Design the sliding front shell that tells a 2.9 kg cleaning robot it has touched something at up to 0.3 m/s. Make 200,000 a year.

Origin on the floor under the wheel axle; x forward, y left, mm.

- It moves back 3 and springs forward again. The fixed rear wall begins at x -10.
- Deck edge: radius 135.8 about (6, 0), top at z 78.5. No gap may open there.
- Two springs, 6 in diameter, push at y ±55, z 66, x 136.5.
- Switch levers at y ±49, z 40 to 46. Stop blocks at x 133.7, y ±49 to ±60, top at z 40.
- Retaining strips screw on from below with 2.2 screws, against seats at z 24.3, radius 143.3 about (6, 0), at 88, 52, 17.5, -17.5, -63.5 and -88 degrees.
- Optics look forward through a pane 62 wide, z 36 to 67. A sensor looks right at x 42, 28 wide, z 35 to 63.
- A brush arm's nose, radius 12.7, top at z 31, swings out to (113, -106).

At 0.3 m/s the blow is ½ x 2.9 x 0.3² = 0.13 J, repeated for years on a visible face. That suits PC-ABS, moulded with a 2.5 mm wall.

The shell is a half ring of 149 mm radius about (6, 0) with straight ends to x -2. That leaves 8 mm to the rear wall, and 5 mm when pressed. A chamfer and rim at the top lead to a lip that overlaps the deck by 3.3 mm, 0.4 mm above it, so the joint stays covered over the stroke.

Behind the wall at y ±55 stands one tee-shaped rib per side. Its face takes the spring, presses the switch lever and meets the stop block, so one face sets all three positions.

Six lugs carry the strip screws. The front window is 80 x 37 mm and the side one 31 x 36 mm, both bevelled and made by slides. A notch up to z 34 lets the brush arm out. Walls have 0.5 degrees of draft.

The part in build123d (millimetres):

```python
"""Bumper."""

import math
from build123d import *

DRAFT = 0.6  # degrees, on walls over 3 deep that are given no other draft, such as the screw lugs'
SHUT_OFF = 3  # lean of the edges and steps at which a mould's halves shut on each other
SMALL_PILOT = 1.75
SMALL_BOSS = 2.3
SMALL_GRIP = 5.8
HEIGHT = 83
BUMPER_R, BUMPER_CENTRE = 149, (6, 0)
BUMPER_END = -2
BUMPER_FOOT = 22
BUMPER_TRAVEL = 3
SKIN = 2.5
SHOULDER, RIM_CHAMFER, RIM_WIDTH = 75, 9, 3
DECK_TOP = 78.5
FRONT_WINDOW = (40, 33, 70)  # half width, foot, head
SIDE_WINDOW = (28, 59, 29, 65)
SIDE_SILL = 3.5
WINDOW_BEVEL = 0.8
NOTCH = (-57.5, -37.5, 34)  # for the side brush: from, to, head
STRIP_SCREW_R, STRIP_SCREWS = 143.3, {"long": (88, 52, 17.5, -17.5), "short": (-63.5, -88)}
STRIP_SEAT, BUMPER_BOSS_TOP = 24.3, 31.5
BUMPER_RIB_X, BUMPER_RIB_Y, BUMPER_SPRING_Z, BUMP_SWITCH_Z, BUMPER_RIB_FOOT = 136.5, 55, 66, 40, 37
SWITCH_TIP, SWITCH_PRESSED = 5.3, 6.1  # the lever's tip: to the side, and its height when pressed; it stands free at 9, switches at 8.3 +-0.4 and bottoms at 5.8


def polar(r, angle, about=(0, 0)):
    return (about[0] + r * math.cos(math.radians(angle)), about[1] + r * math.sin(math.radians(angle)))


def lean(foot, z):
    """How far a tall wall's draft takes it in between two heights."""
    return (z - foot) * math.tan(math.radians(0.5))


def heading(a, b):
    return math.degrees(math.atan2(b[1] - a[1], b[0] - a[0]))


def upward(face):
    return face if face.normal_at().Z > 0 else Face(Wire([e.reversed() for e in reversed(face.outer_wire().order_edges())]), face.inner_wires())


def disc(r, at=(0, 0)):
    return Face(Wire.make_circle(r, Plane((*at, 0))))


def discs(r, places):
    return [disc(r, at) for at in places]


def outline(*points, r=0):
    """A closed outline through corners (x, y) or (x, y, radius); a list [x, y] is a point on an arc between its neighbours."""
    corners = [p for p in points if not isinstance(p, list)]
    edges = []
    for k, p in enumerate(points):
        if not isinstance(p, list):
            q = points[(k + 1) % len(points)]
            edges.append(Edge.make_three_point_arc(p[:2], q, points[(k + 2) % len(points)][:2]) if isinstance(q, list) else Edge.make_line(p[:2], q[:2]))
    face = Face(Wire(edges))
    for p in corners:
        if radius := p[2] if len(p) > 2 else r:
            face = face.fillet_2d(radius, [face.vertices().sort_by_distance((*p[:2], 0))[0]])
    return upward(face)


def rect(x0, x1, y0, y1, r=0):
    (x0, x1), (y0, y1) = sorted((x0, x1)), sorted((y0, y1))
    return outline((x0, y0), (x1, y0), (x1, y1), (x0, y1), r=r)


def mirrored(face):
    return upward(face.mirror(Plane.XZ))


def pair(*faces):
    return [*faces, *map(mirrored, faces)]


def sector(r0, r1, a0, a1, about=(0, 0), r=0):
    mid = (a0 + a1) / 2
    inner = (polar(r0, a1, about), list(polar(r0, mid, about)), polar(r0, a0, about)) if r0 else (about,)
    return outline(polar(r1, a0, about), list(polar(r1, mid, about)), polar(r1, a1, about), *inner, r=r)


def belt(*wheels, more=0):
    """The outline of a belt laid anticlockwise round circles (centre, radius), each larger by more."""
    wheels = [(c, r + more) for c, r in wheels]
    ways = [heading(a, b) - math.degrees(math.acos((ra - rb) / math.dist(a, b))) for (a, ra), (b, rb) in zip(wheels, wheels[1:] + wheels[:1])]
    points = []
    for k, (c, r) in enumerate(wheels):
        start, sweep = ways[k - 1], (ways[k] - ways[k - 1]) % 360
        points += [polar(r, start, c), list(polar(r, start + sweep / 2, c)), polar(r, start + sweep, c)]
    return outline(*points)


def region(*faces, less=(), within=None):
    """One sketch from several outlines."""
    with BuildSketch() as sketch:
        add(list(faces))
        if less:
            add(list(less), mode=Mode.SUBTRACT)
        if within:
            add(within, mode=Mode.INTERSECT)
    found = [upward(f) for f in sketch.faces()]
    return found[0] if len(found) == 1 else found


def drafted(face, z0, z1, draft=None):
    """The prism of an outline that has its size at z0 and narrows toward z1."""
    draft = (DRAFT if abs(z1 - z0) > 3.001 else 0) if draft is None else draft
    prism = Solid.extrude(face.moved(Pos(0, 0, z0)), (0, 0, z1 - z0))
    sides = [f for f in prism.faces() if abs(f.normal_at().Z) < 0.5]
    return prism.draft(sides, Plane((0, 0, z0), z_dir=(0, 0, z1 - z0)), draft) if draft else prism


def boss(faces, z0, z1, draft=None, on=Plane.XY, mode=Mode.ADD):
    """Extrudes outlines from their root at z0 to z1, with draft."""
    add([drafted(f, z0, z1, draft).moved(on.location) for f in (faces if isinstance(faces, list) else [faces])], mode=mode)


def pocket(faces, z0, z1, draft=None, on=Plane.XY):
    """Cuts outlines from their mouth at z0 to z1, with draft."""
    boss(faces, z0, z1, draft, on, Mode.SUBTRACT)


def pilots(places, z, way, d=SMALL_PILOT, depth=SMALL_GRIP, on=Plane.XY):
    """Cored holes for thread-forming screws, from z up (way 1) or down (-1)."""
    pocket(discs(d / 2, places), z, z + way * depth, 0.5, on)


def facing(angle, about=(0, 0)):
    """An upright plane whose normal points outward at that angle; its y is the height."""
    return Plane((*about, 0), x_dir=(*polar(1, angle + 90), 0), z_dir=(*polar(1, angle), 0))


SIDEWAYS = Plane.XZ  # sketches in x and z; its normal is -y
FORWARD = Plane.YZ  # sketches in y and z; its normal is +x


def spun(*profile, about=(0, 0), start=0, sweep=360):
    """A solid of revolution about an upright axis, from corners (r, z)."""
    return Solid.revolve(outline(*profile).moved(Plane.XZ.location), sweep, Axis.Z).moved(Location((*about, 0), start))


def strip_screws(*which):
    return [polar(STRIP_SCREW_R, a, BUMPER_CENTRE) for name in which or STRIP_SCREWS for a in STRIP_SCREWS[name]]


BUMPER_STOP_X = BUMPER_RIB_X + lean(BUMP_SWITCH_Z, BUMPER_SPRING_Z) - BUMPER_TRAVEL
BUMP_SWITCH = (BUMPER_STOP_X - SWITCH_PRESSED, BUMPER_RIB_Y - 0.5)


def bumper_section():
    crest, top = BUMPER_R - RIM_CHAMFER, BUMPER_R - lean(BUMPER_FOOT, SHOULDER)
    lip, under = crest - RIM_WIDTH - 4.5, DECK_TOP + 0.4
    return ((BUMPER_R - SKIN, BUMPER_FOOT), (BUMPER_R, BUMPER_FOOT, 0.8), (top, SHOULDER, 1.5), (crest, HEIGHT, 1), (crest - RIM_WIDTH, HEIGHT, 1), (lip, under + 0.8), (lip, under),
            (lip + 2.2, under), (crest - RIM_WIDTH + 0.6, HEIGHT - SKIN, SKIN / 2), (crest - 0.8, HEIGHT - SKIN, SKIN / 2), (top - SKIN, SHOULDER - 0.9, SKIN / 2))


def bumper_body(less):
    """A full solid that ends inside the bumper's wall."""
    crest = BUMPER_R - RIM_CHAMFER
    return spun((0, BUMPER_FOOT), (BUMPER_R - less, BUMPER_FOOT), (BUMPER_R - lean(BUMPER_FOOT, SHOULDER) - less, SHOULDER - 0.45 * less), (crest - 0.4 * less, HEIGHT - less),
                (crest - RIM_WIDTH + 0.3 * less, HEIGHT - less), (crest - RIM_WIDTH - 3.6, DECK_TOP + 0.8), (0, DECK_TOP + 0.8), about=BUMPER_CENTRE, start=180)


def bumper_lugs():
    return [belt((at, SMALL_BOSS), (polar(3.2, heading(BUMPER_CENTRE, at), at), 1.4)) for at in strip_screws()]


def front_window(more=0):
    return rect(-FRONT_WINDOW[0] - more, FRONT_WINDOW[0] + more, FRONT_WINDOW[1] - more, FRONT_WINDOW[2] + more, 3 + more)


def side_window():
    return rect(*SIDE_WINDOW, 2.5)


def bumper_notch(reach=BUMPER_R + 1):
    first, last, head = NOTCH
    half = BUMPER_R * math.sin(math.radians((last - first) / 2))
    notch = outline((-half - 4, BUMPER_FOOT - 1), (half + 4, BUMPER_FOOT - 1), (half + 4, BUMPER_FOOT), (half + 0.5, BUMPER_FOOT, 2), (half - 2, head, 2.5), (2 - half, head, 2.5),
                    (-half - 0.5, BUMPER_FOOT, 2), (-half - 4, BUMPER_FOOT))
    return drafted(notch, reach, 140, 0).moved(facing((first + last) / 2, BUMPER_CENTRE).location)


def bumper_reliefs(rear=BUMPER_END - 1):
    """Below the screw lugs' tops, the inner edge of each end leans"""
    inner = BUMPER_R - SKIN - lean(BUMPER_FOOT, BUMPER_BOSS_TOP)
    return [drafted(face, BUMPER_BOSS_TOP, BUMPER_FOOT - 1, -SHUT_OFF) for face in pair(rect(rear, BUMPER_END + 2, inner - 2, inner))]


def bumper_rib():
    """A tee for a spring, a switch and the stop, with fillets that run into the wall"""
    wall = BUMPER_R - SKIN - lean(BUMPER_FOOT, HEIGHT) + 0.04
    tee = region(rect(BUMPER_RIB_X - 0.15, BUMPER_RIB_X + 1.85, BUMP_SWITCH[1] - SWITCH_TIP - 2, BUMPER_RIB_Y + 3.5), rect(BUMPER_RIB_X + 0.5, 143, BUMPER_RIB_Y - 1, BUMPER_RIB_Y + 1),
                 sector(wall, BUMPER_R, 20.5, 23.5, BUMPER_CENTRE))
    return tee.fillet_2d(0.6, [corner for corner in tee.vertices() if abs(corner.Y - BUMPER_RIB_Y) < 1.1])


with BuildPart() as bumper:
    add(spun(*bumper_section(), about=BUMPER_CENTRE, start=-90, sweep=180))
    section = outline(*bumper_section())
    boss([section, upward(section.mirror(Plane.YZ))], BUMPER_CENTRE[0], BUMPER_END - 1, 0, FORWARD)  # straight ends
    boss(rect(BUMPER_END, 200, -200, 200), BUMPER_FOOT, HEIGHT + 1, 0.5, mode=Mode.INTERSECT)
    boss(bumper_lugs(), BUMPER_BOSS_TOP, STRIP_SEAT)
    pilots(strip_screws(), STRIP_SEAT, 1)
    add([drafted(rib, HEIGHT, BUMPER_RIB_FOOT, 0.5) & bumper_body(1) for rib in pair(bumper_rib())])
    pocket(front_window(), BUMPER_R + 7, 143, 0.5, FORWARD)
    pocket(side_window(), BUMPER_R, 132, 0.5, SIDEWAYS)
    chamfer([edge for window in bumper.faces().sort_by(SortBy.AREA)[-1].inner_wires() for edge in window.edges()], WINDOW_BEVEL)
    x0, x1, foot, _ = SIDE_WINDOW
    sill = spun((BUMPER_R - 2, foot + 0.3), (BUMPER_R + 1, foot - 1.5 * SIDE_SILL), (BUMPER_R + 1, foot + 3), about=BUMPER_CENTRE, start=-90, sweep=30)
    add(sill & drafted(rect(x0 + 0.2, x1 - 0.2, foot - SIDE_SILL - 0.5, foot + 4, 2), BUMPER_R, 132, 0.5).moved(SIDEWAYS.location), mode=Mode.SUBTRACT)
    add([bumper_notch(), *bumper_reliefs()], mode=Mode.SUBTRACT)

result = bumper.part
```
